A gas tap's knob works its plug through this part: push in 2.5 mm against a spring, then turn. Datum: the valve body's front face, on the axis, outward positive, valve at rest.

- A spring, 5.6 mm outside, presses on the inner end at 0. Behind it the plug has a pocket 8.2 mm wide and 3.5 mm deep.
- A hardened pin, 2.5 x 12 mm, crosses the axis at 3.75 and reaches 8.3 mm out on one side. It drives the plug and meets the end stops about 7 mm from the axis.
- A cap with an 8.2 mm hole, 7 mm thick, is slid on over the outer end.
- The knob's socket takes the part from 30 to 38. It is a 7.66 mm bore with a flat 2 mm from the axis, a quarter turn clockwise from the pin as seen from the knob.
- Torque 2 N·m; greased, no gas. 100,000 a year.

Free-cutting brass C360 turns quickly from 8 mm bright bar and runs well in the cap without rusting. The bar's own size gives 0.2 mm of play in the cap's hole, and the 38 mm length ends at the bottom of the knob's socket.

The outer 12 mm is turned down to 7.7 mm. A knurl there can rise to 8 mm and bite into the knob, yet the cap still slides over it. A flat 2 mm from the axis carries the torque. Even counted as a 5.8 mm round bar, the flatted end sees 16 x 2000 / (π x 5.8³) = 52 MPa in shear.

The pin's hole goes right through, 3.75 mm from the inner end, so the pin is held over almost the full diameter. At the stop it carries 2000 / 7 = 286 N. The inner end stays plain and square for the spring.

The part in CadQuery (millimetres):

```python
"""Valve stem. The origin is the brief's datum, but Z points into the valve, so the brief's outward places are negative here."""

import cadquery as cq

CAP_H = 7
CAP_WALL = 2
STEM_D, STEM_LENGTH, STEM_FLAT, FLAT_LENGTH = 8, 38, 6, 12
KNURL_D = STEM_D - 0.3  # knurling raises the stem's end to its full size, so that the cap passes over it
PIN_D = 2.5
PIN_AT = CAP_WALL - CAP_H + PIN_D / 2

r, seat, step = STEM_D / 2, KNURL_D / 2, FLAT_LENGTH - STEM_LENGTH

stem = (
    cq.Workplane("XZ")
    .polyline([(0, 0), (r, 0), (r, step), (seat, step), (seat, 0.5 - STEM_LENGTH), (seat - 0.5, -STEM_LENGTH), (0, -STEM_LENGTH)])
    .close()
    .revolve(360, (0, 0, 0), (0, 1, 0))
)

flat = (
    cq.Workplane("XY", origin=(0, STEM_FLAT, -STEM_LENGTH))
    .rect(2 * STEM_D, STEM_D)
    .extrude(FLAT_LENGTH)
)
pin = (
    cq.Workplane("YZ", origin=(0, 0, PIN_AT))
    .circle(PIN_D / 2)
    .extrude(STEM_D, both=True)
)

result = stem.cut(flat).cut(pin)
```
